The opening of a divider is set by a nut on this M5 x 0.8 screw. Distances are from the axis of the left post, which is 9.5 mm in diameter, is tapped M5 and holds the screw fast. A right post of the same diameter slides along it, with its axis between 13 and 51 mm. Beyond that post sit a sleeve 8.5 mm long and the nut, 7.5 mm long with a 5.1 mm recess in its outer end. The nut must be stopped when its outer end reaches about 72 mm, and must never come off. Nothing may reach past 95 mm. The pull is up to 360 N, and the free end may be knocked sideways with 50 N. Yearly quantity: 10,000.

The knock decides the strength, not the pull. With the right post at 13 mm, its outer face supports the screw at 17.7 mm, and the free end stands 58.5 mm beyond. That gives 50 x 58.5 / 6.4 = 460 MPa at the thread's root, so I harden the screw to class 10.9, with a yield of 940 MPa.

A 9.5 mm ball on the end stops the nut. Its centre is 80 mm from the tip. With the tip 3.8 mm past the left post's axis, the nut's recess meets the ball at 72 mm, and the ball ends at 81 mm. The tip has a 0.5 mm chamfer for starting the thread.

I cold-head it from 23MnB4 wire and roll the thread. The ball holds as much steel as six diameters of shank, too long to upset without buckling, so the wire is thicker and the shank is reduced from it.

The part in FreeCAD (millimetres):

```python
"""Screw. Its ball keeps the nut on."""

import FreeCAD as App
import Part
from FreeCAD import Vector

THREAD_D = 5
SCREW_LENGTH, BALL_D = 80, 9.5  # from the tip to the ball's centre
TIP_CHAMFER = 0.5

tip = Part.makeCone(THREAD_D / 2 - TIP_CHAMFER, THREAD_D / 2, TIP_CHAMFER)
shank = Part.makeCylinder(
    THREAD_D / 2, SCREW_LENGTH - TIP_CHAMFER, Vector(0, 0, TIP_CHAMFER)
)
ball = Part.makeSphere(BALL_D / 2, Vector(0, 0, SCREW_LENGTH))

result = shank.multiFuse([tip, ball]).removeSplitter()
Part.show(result)
```
